In a drone's cell tray the lithium pouch must not rattle, but students have to slide it out with one finger, at a push of about 3 N, most of which the tray's catch takes. This part fills the space above it.

- Above: a flat nylon bridge, 6 mm long in the sliding direction and 21 mm wide between the tray's walls.
- Below: the pouch, 20 mm wide with rounded edges, its top 2.25 mm under the bridge. It sits on a firm floor.
- With age the pouch may swell by 0.7 mm and must not be pinched hard.
- The pouch slides past each time it is charged, and this part stays in the tray.
- 20 a year are needed.

The gap changes as the cell ages, so the pad has to be soft. I take soft open-cell polyurethane foam tape 3 mm thick. In the 2.25 mm gap it is squeezed by 0.75 mm, a quarter of its thickness, which keeps the pouch on its floor. With the full 0.7 mm of swelling the squeeze is 1.45 mm, just under half, and the foam still gives. Such foam then presses with about 5 kPa, which is 0.5 N on the pad's 96 mm². With a friction of 0.5 above and below the pouch, that drags with about 0.5 N, a small part of the 3 N push. The common closed-cell polyethylene tape won't do: at about 100 kPa it would press with nearly 10 N, pinch the swollen pouch and drag with far more than 3 N.

Only the upper face is sticky, so the pad stays on the bridge while the pouch slides under it. It covers the bridge's 6 mm length and is 16 mm wide, which keeps it off the pouch's rounded edges. It is laser-cut on its liner, with R1 corners.

The model, in FreeCAD:

```python
"""Cell pad."""

import FreeCAD as App
import Part
from FreeCAD import Vector

PAD_L = 6
PAD_W = 16
PAD_T = 3
PAD_R = 1
length = PAD_L
width = PAD_W
radius = PAD_R
thickness = PAD_T

piece = Part.makeBox(length, width, thickness, Vector(-length / 2, -width / 2, 0))
corners = [
    e for e in piece.Edges
    if abs(e.Vertexes[0].Z - e.Vertexes[-1].Z) > thickness / 2
]
piece = piece.makeFillet(radius, corners)

result = piece
Part.show(result)
```
